The lid of a removable traction battery at the nose of a site machine. It keeps rain and tools off the terminals and comes off for service.

Datum: rear edge of the battery box, middle, top of its flanges; x forward, z up.

- Box: sides at y = ±187, up to z = -10; M6 nuts in the flanges at x = 23 and 226, y = ±130.
- In front, from x = 248, two housings, for a lamp and a display, fill y = ±81 to ±187 and slope down at 37°. Between them are a handle and a lifting eye, which stay free.
- Chassis walls beside the box: top edge at z = -100, inner faces at y = ±192.
- Behind the box: a second lifting eye in the middle, which stays free too, and a socket at y = -166 to -90, up to z = -28.
- The deck above stands at z = 66. The box slides out forward beneath it with the lid on.
- Needs a grip for bare hands. 120 a year.

Only 5 mm separate the box from the chassis walls, so the lid must be thin there. I fold it from 2 mm DC01, which leaves 0.5 mm to the box and 2.5 to the wall line. It is laser cut and powder coated red.

The main shape is a plain U: a flat top on the flanges and skirts down to z = -97, just above the walls. Water from the top therefore runs off outside the box. Four 6.6 mm holes take M6 screws.

The top stops at x = 247, clear of handle and eye. Two flaps, 98 mm wide, fold down at 37° over the tops of the two housings and shed water past the joint. The skirts run forward beside the housings.

Two flat tongues on the top's rear edge, at y = ±50 to ±140, are the hold for the fingers. They reach 25 mm behind the box, where they clear the eye and leave 28 mm for fingers above the socket. Notches in the skirts would be simpler but give no grip: the box's side stands 0.5 mm behind the skirt, so fingers would get in only 2.5 mm. A notch up to z = -9 would also end 1 mm above the box's side and leave a slit for rain. Outer edges are broken 0.25 mm, as hands meet them. The top's rear edge, with its tongues, is broken on both faces.

CAD program (CadQuery, mm):

```python
"""Pack hood, drawn where it sits in the machine: the brief's datum is at x = 552, z = 600."""

import math
import cadquery as cq

SIDES = (-1, 1)  # right, left
CLEAR = {3: 3.4, 4: 4.5, 5: 5.5, 6: 6.6, 8: 9, 10: 11, 12: 13.5, 16: 17.5}  # ISO 273, medium
EDGE_BREAK = 0.25  # on cut edges that a hand meets
NOSE_X = 884
HOOD_Z = 602
HOOD_T = 2
PACK_X = (552, 858)
PACK_Y = 187
BROW_X = 800
SLOPE = 37
NOSE_IN = 81
NOSE_Y = (NOSE_IN + PACK_Y) / 2
LID_SCREWS = [(x, s * 130) for x in (575, 778) for s in SIDES]

t, y, front = HOOD_T, PACK_Y + 0.5 + HOOD_T, BROW_X - 1
half = PACK_Y - NOSE_Y - 4
slope_normal = cq.Vector(math.sin(math.radians(SLOPE)), 0, math.cos(math.radians(SLOPE)))


def pack_hood_blank():
    inside = (
        cq.Workplane(origin=(0, 0, 400))
        .box(NOSE_X, 2 * (y - t), HOOD_Z - t - 400, centered=(False, True, False))
        .edges("|X and >Z")
        .fillet(t)
    )
    hood = (
        cq.Workplane("XZ")
        .polyline([
            (PACK_X[0] - 4, HOOD_Z),
            (PACK_X[0] - 4, 503),
            (790, 503),
            (836, 568),
            (front, HOOD_Z - 3 * t),
            (front, HOOD_Z),
        ])
        .close()
        .extrude(y, both=True)
        .edges("|Y")
        .edges(">X or >>X[-3]")
        .fillet(4)
        .edges("|X and >Z")
        .fillet(2 * t)
        .cut(inside)
    )

    # tongues behind the box, to lift the lid by
    tongues = (
        cq.Workplane(origin=(0, 0, HOOD_Z - t))
        .pushPoints([(PACK_X[0], s * 95) for s in SIDES])
        .rect(50, 90)
        .extrude(t)
        .edges("|Z")
        .fillet(10)
    )

    # flaps folded down over the slope
    bends = (
        cq.Workplane("YZ", origin=(front, 0, 0))
        .pushPoints([(s * NOSE_Y, HOOD_Z - t / 2) for s in SIDES])
        .rect(2 * half, t)
        .revolve(SLOPE, (0, HOOD_Z - 2 * t), (1, HOOD_Z - 2 * t))
    )
    flap_origin = cq.Vector(front, 0, HOOD_Z - 2 * t) + slope_normal * (2 * t)
    flaps = (
        cq.Workplane(cq.Plane(origin=flap_origin, xDir=(0, -1, 0), normal=slope_normal))
        .pushPoints([(s * NOSE_Y, 45 / 2) for s in SIDES])
        .rect(2 * half, 45)
        .extrude(-t)
        .edges(cq.selectors.ParallelDirSelector(slope_normal))
        .edges("<Z")
        .fillet(3)
    )

    screws = (
        cq.Workplane(origin=(0, 0, HOOD_Z))
        .pushPoints(LID_SCREWS)
        .circle(CLEAR[6] / 2)
        .extrude(-t)
    )
    return hood.union(tongues).union(bends).union(flaps).cut(screws)


def bevel(edge, normal):
    """The cutter that breaks an edge of a face with this normal."""
    plane = cq.Plane(origin=edge.positionAt(0), xDir=normal, normal=edge.tangentAt(0))
    return cq.Workplane(plane).polygon(4, 2 * EDGE_BREAK).sweep(edge).val()


blank = pack_hood_blank()
top = blank.faces(">Z")
under = blank.faces("-Z").faces(">Z")
slopes = blank.faces(cq.selectors.DirectionSelector(slope_normal))


def at_rear(edge):
    return edge.Center().x < PACK_X[0]


def is_long(edge):
    return edge.Length() > 5


# holes and the short edges in the bends' reliefs are drawn square
rims = [
    (top.edges().filter(at_rear), cq.Vector(0, 0, 1)),
    (top.edges(cq.selectors.NearestToPointSelector((front, 0, HOOD_Z))), cq.Vector(0, 0, 1)),
    (blank.faces("<Y").edges("not >Z").filter(is_long), cq.Vector(0, -1, 0)),
    (blank.faces(">Y").edges("not >Z").filter(is_long), cq.Vector(0, 1, 0)),
    (slopes.edges("not >Z").filter(is_long), slope_normal),
    # fingers meet the rear edge and its tongues from below too
    (under.edges().filter(at_rear), cq.Vector(0, 0, -1)),
]
bevels = [bevel(edge, normal) for edges, normal in rims for edge in edges.vals()]

result = cq.Workplane(obj=blank.val().cut(*bevels)).clean()
```
